A cord opens the extinguisher's valve by pulling a steel strip fixed to the valve's lever. The cord runs aslant, and up to 200 N of its pull acts sideways if the valve jams, 112 mm above the cylinder's axis. Nothing else stops the cylinder from rolling in its cradle.

A fork stands on the frame. Its legs are 3 mm thick and 39 mm apart, centred on the cylinder. The strip is 22 mm wide front to back and 4 mm thick, with its near face 6.5 mm to one side of the centre.

Design a part on the strip, 51 mm above the axis, that uses the fork to stop the roll. At rest the legs are 2 to 5 mm behind the strip's centre line. When the valve opens they end 5 to 8 mm ahead of it. One a year.

The part has to slide between the fork's legs while the valve opens, yet hold sideways throughout. A flat plate across the strip does both.

It is 38.4 mm wide in the 39 mm fork, so it has 0.3 mm of play a side. It is 25 mm long, from 14 mm ahead of the strip's centre line to 11 mm behind, so the legs stay beside it at both ends of the travel.

Taking moments about the cylinder's axis, the plate pushes on a leg with 200 × 112 / 51 = 439 N. A 3 mm plate of S355 carries that in its own plane.

A slot 4.2 mm wide, open to the rear, lets the plate slide over the strip's edge before welding. The slot is off centre, as the strip is. The outline is one laser cut with no bends.

The model, in build123d:

```python
"""Strip key. Slotted over the trigger strip. It slides between the fork's legs, so neither the cord's slant nor the ride can roll the cylinder."""

from build123d import *

NECK_R = 19
FORK_HALF = NECK_R + 0.5
LEVER_HALF = 6.5
STRIP_W = 22
STRIP_T = 4
STRIP_KEY = (25, 2 * FORK_HALF - 0.6, 3)
LAP_PLAY = 0.2

with BuildPart() as key:
    with BuildSketch():
        with Locations((STRIP_W / 2, 0)):
            RectangleRounded(*STRIP_KEY[:2], 1, align=(Align.MAX, Align.CENTER))
        with Locations((0, LEVER_HALF + STRIP_T / 2)):
            Rectangle(STRIP_W, STRIP_T + LAP_PLAY, mode=Mode.SUBTRACT)
    extrude(amount=STRIP_KEY[2])

result = key.part
```
